At the top of a cutter's hand pump, one part has to clamp a thrust washer and also stop the plunger at the end of its upstroke. Heights are from the washer's top face.
- The pump barrel rises 9.5 mm through the washer, threaded M18 × 1.
- The washer is 18 mm inside and 25 mm outside, and lies on a shoulder of the barrel. A mount below, with 0.15 mm of end play, pulls up on the washer with up to 3.9 kN while the user pumps.
- The plunger's rod is 11 mm in diameter, with a 12.8 mm shoulder below. That shoulder must be stopped at 12.5 mm.
- At that stop the hand rises 15.5 mm per millimetre of plunger, so a 356 N lift becomes 5.5 kN.
- A link swings in to 13.2 mm from the axis at 15 mm high. Near the axis the lever's fork comes down to 27 mm.
- It must not loosen as the mount swivels, and must unscrew with a spanner for a change of seals.
- 600 a year.

A union nut does both jobs: its lower face clamps the washer, and a lip at its top catches the plunger.

The lip has an 11.5 mm hole, which passes the 11 mm rod and catches the 12.8 mm shoulder on a ring of 24.8 mm². A hard pull of 5.5 kN presses there with 222 MPa, which C45 stands. The lip is 2.5 mm thick, so the shear is 5,500 / (π × 12.8 × 2.5) = 55 MPa. Bending is harder on it: from the 17 mm bore to the middle of that ring it overhangs 2.43 mm, which gives about 6 × 5,500 × 2.43 / (π × 17 × 2.5²) = 240 MPa. C45 yields above 300 MPa, so the lip holds. Its underside is 12.5 mm up, where the plunger must stop, and the nut is 15 mm high.

The hexagon is 22 mm across flats, with corners 12.7 mm from the axis. A 24 mm one would reach 13.9 mm and foul the link.

The thread is tapped 11 mm deep, past the barrel's end at 9.5 mm, so the nut tightens on the washer and never bottoms. Thread lock keeps it there.

Hexagon bar gives the flats for nothing. It is sawn, faced, chamfered at the corners, drilled, bored flat under the lip and tapped.

CAD program (OpenSCAD, mm):

```openscad
// Barrel nut. A union nut, with thread lock: it clamps the thrust washer above the mount, and its lip ends the plunger's upstroke.

$fn = 96;

NUT_AF = 22;
NUT_H = 15;
NUT_THREAD = 18;
NUT_PITCH = 1;
NUT_LIP = 2.5;
NUT_HOLE = 11.5;
NOSE_L = 9.5;
// diameter, depth
NUT_BORES = [[NUT_THREAD, NOSE_L + 1.5 * NUT_PITCH], [NUT_THREAD - NUT_PITCH, NUT_H - NUT_LIP]];

eps = 0.01;

// A hexagon prism about Z, with a corner on +x.
module hexagon(across_flats, h) {
    cylinder(r = across_flats / sqrt(3), h = h, $fn = 6);
}

// The land of hexagon bar: its corners, chamfered at both ends to just inside the flats.
module hex_land(across_flats, end) {
    r = 1.16 * across_flats / 2;
    chamfer = 0.09 * across_flats;
    intersection() {
        rotate_extrude()
            polygon([
                [0, 0],
                [r - chamfer, 0],
                [r, chamfer],
                [r, end - chamfer],
                [r - chamfer, end],
                [0, end]
            ]);
        translate([0, 0, -1])
            hexagon(across_flats, end + 2);
    }
}

// A stepped drilling, up from z = 0.
module drill(bores) {
    for (bore = bores)
        translate([0, 0, -eps])
            cylinder(d = bore[0], h = bore[1] + eps);
}

difference() {
    hex_land(NUT_AF, NUT_H);
    translate([0, 0, -1])
        cylinder(d = NUT_HOLE, h = NUT_H + 2);
    drill(NUT_BORES);
}
```
